We need the lower half of a cell counter's housing, a drum of 95 mm radius from y -251 to 129. It meets the upper half at z 0, through the drum's axis, sloping 30° down to the user along x. From x -99 to -115 the joint climbs to z 27, under a tower 73 wide, back at x -124. Two sockets, 13 and 10 wide, stand on that edge at y -9 and 10. The upper rim is rebated to 1.5, up to 3.5 above the joint. Axis height is 84, on 2 mm feet.

M4 screws from below hold a chassis at z 16, x ±75, y -195, -90 and 80. A 6 mm drain spout comes through its 10.3 hole to z 8, at x 32, y -2.5. A 2 kg bar with M3 threads, 40x160 apart about y -120, lies on the floor. Total 4.2 kg; ethanol-wiped; 800 yearly.

At 800 a year, a mould pays for a drum with this many posts and steps. The shell is ABS with 3 mm walls, drawn square to the joint.

The screws run along that same direction, so each post is hollow from below and needs no side core. Its bore, 9 mm at the top, passes an 8 mm screw head and widens downward. A 3 mm end wall carries the screw.

The drain is a seventh hollow post. The spout ends 5 mm below its end wall, so drips leave through the hollow. A 10 mm spigot round the hole also locates the chassis.

The bar's four holes stand square to the base, 30° off the draw, so they are drilled afterwards. They are countersunk, because a 2.4 mm pan head would reach past the 2 mm feet.

A lip 1.3 mm thick and 3 mm high enters the upper rim with 0.2 mm of play, except at the two sockets.

The part in CadQuery (millimetres):

```python
"""Lower shell."""

from math import radians, sqrt, tan
import cadquery as cq

SLOPE = 30  # of the seam to the underside
DRUM_R, BASE_DROP = 95, 82
LEFT_END, RIGHT_END, DOME_R, DOME_LEAN = -251, 129, 400, 8
WALL, DRAFT, EDGE_R, TOWER_EDGE_R = 3, 1, 4, 3
TOWER_HALF, TOWER_TAPER, TOWER_LEAN = 37, 2.7, 6
TOWER_BACK, TOWER_FRONT = -124, -39.5
TOWER_KNEE_Z, TOWER_FOOT = -41, (-88, -63)
STEP_FOOT, STEP_HEAD, STEP_Z = -99, -115, 27
LIP_H = 3
LIP_PLAY = 0.2
BALLAST_Y = -120
BALLAST_PITCH = (40, 160)
SINK_D = 6.72
POST_X, POST_YS, POST_D, POST_BORE, POST_Z = 75, (-195, -90, 80), 13, 9, 16
DRAIN = (32, -2.5)
SPOUT_D = 6
SPIGOT_D = 10
SPIGOT_H = 2.5
SOCKETS = {"USB": (-9, 13, 12), "DC": (10, 10, 12)}  # USB 2.0 type B and 5.5 x 2.1 barrel: y, width and height to clear; only the lip is notched here, so the height is unused
# the underside, in the seam's frame
BASE = cq.Plane(
    cq.Location((0, 0, 0), (0, 1, 0), -SLOPE) * cq.Location((0, 0, -BASE_DROP), (1, 0, 0), 180)
)
POSTS = [(s * POST_X, y) for y in POST_YS for s in (-1, 1)]
BALLAST_SCREWS = [(s * BALLAST_PITCH[0] / 2, BALLAST_Y + t * BALLAST_PITCH[1] / 2) for s in (-1, 1) for t in (-1, 1)]


def slope(degrees):
    return tan(radians(degrees))


def drum(inset):
    radius, drop = DRUM_R - inset, BASE_DROP - inset
    chord = sqrt(radius**2 - drop**2)
    outline = (
        cq.Sketch()
        .arc((chord, -drop), (0, radius), (-chord, -drop))
        .close()
        .assemble()
        .vertices()
        .fillet(EDGE_R - inset)
    )
    body = (
        cq.Workplane("XZ", origin=(0, RIGHT_END + 10, 0))
        .transformed(rotate=(0, 0, SLOPE))
        .placeSketch(outline)
        .extrude(RIGHT_END - LEFT_END + 20)
    )
    for centre in (LEFT_END + DOME_R, RIGHT_END - DOME_R):
        body = body.intersect(cq.Workplane(origin=(0, centre, DOME_LEAN)).sphere(DOME_R - inset))
    return body.faces("%SPHERE").edges().fillet(EDGE_R - inset)


def tower(inset):
    foot, top = TOWER_FOOT[1] + inset, STEP_Z + 10

    def back(z):
        return (TOWER_BACK + inset - (z - STEP_Z) * slope(TOWER_LEAN), z)

    def half(x, z):
        return TOWER_HALF - inset + z * slope(DRAFT) + (x - STEP_FOOT) * slope(TOWER_TAPER)

    def section(x):
        a, b = half(x, top + 5), half(x, foot - 5)
        return [(a, top + 5), (b, foot - 5), (-b, foot - 5), (-a, top + 5)]

    start = TOWER_BACK - 2
    outline = [
        back(top),
        back(TOWER_KNEE_Z + inset / 2),
        (TOWER_FOOT[0] + inset / 3, foot),
        (-2, foot),
        (-2, top),
    ]
    body = (
        cq.Workplane("YZ", origin=(start, 0, 0))
        .polyline(section(start))
        .close()
        .workplane(offset=-start)
        .polyline(section(0))
        .close()
        .loft(ruled=True)
        .intersect(
            cq.Workplane("XZ", origin=(0, 2 * TOWER_HALF, 0))
            .polyline(outline)
            .close()
            .extrude(4 * TOWER_HALF)
        )
    )
    if inset < TOWER_EDGE_R:
        body = (
            body.edges()
            .filter(lambda e: e.Center().x < TOWER_FRONT and e.Center().z < STEP_Z)
            .fillet(TOWER_EDGE_R - inset)
        )
    return body


def skin(inset=0):
    return drum(inset).union(tower(inset))


def screw_wells(grow=0):
    """The hollow of each post, open to the underside; the last is the drain."""
    radius = POST_BORE / 2 + grow
    bottom = POST_Z - WALL * (not grow) - 100
    cones = [
        cq.Solid.makeCone(radius + 1.9, radius, 100, cq.Vector(x, y, bottom))
        for x, y in (*POSTS, DRAIN)
    ]
    return cq.Workplane(obj=cq.Compound.makeCompound(cones))


# All that lies under the stepped seam.
below_seam = (
    cq.Workplane("XZ", origin=(0, 400, 0))
    .polyline([(-300, STEP_Z), (-300, -200), (300, -200), (300, 0), (STEP_FOOT, 0), (STEP_HEAD, STEP_Z)])
    .close()
    .extrude(800)
)

cavity = skin(WALL)
wells = screw_wells()
posts = screw_wells((POST_D - POST_BORE) / 2).intersect(skin(WALL / 2)).cut(wells)
shell = skin().cut(wells).intersect(below_seam).cut(cavity).union(posts)

# The lip rises straight up from the seam
seam_faces = (
    skin(WALL / 2 + LIP_PLAY)
    .cut(cavity)
    .intersect(below_seam)
    .faces("%PLANE")
    .filter(lambda f: f.normalAt().z > 0.4 and f.Center().z > -0.1)
)
for face in seam_faces.vals():
    shell = shell.union(cq.Workplane(obj=cq.Solid.extrudeLinear(face, cq.Vector(0, 0, LIP_H))))

shell = shell.cut(
    cq.Workplane(origin=(0, 0, POST_Z)).pushPoints(POSTS).circle(2.25).extrude(-WALL)
)

# its spigot also pilots the chassis
spigot = cq.Solid.makeCone(SPIGOT_D / 2, SPIGOT_D / 2 - 0.3, SPIGOT_H, cq.Vector(*DRAIN, POST_Z))
shell = shell.union(cq.Workplane(obj=spigot)).cut(
    cq.Workplane(origin=(*DRAIN, POST_Z - WALL)).circle(SPOUT_D / 2 + 0.5).extrude(2 * WALL)
)

for y, width, _ in SOCKETS.values():
    shell = shell.cut(
        cq.Workplane(origin=(TOWER_BACK, y, STEP_Z)).box(
            20, width + 0.4, LIP_H + 1, centered=(True, True, False)
        )
    )

result = (
    shell.copyWorkplane(cq.Workplane(BASE))
    .pushPoints([(x, -y) for x, y in BALLAST_SCREWS])
    .cskHole(3.4, SINK_D, 90, depth=WALL + 1)
)
```
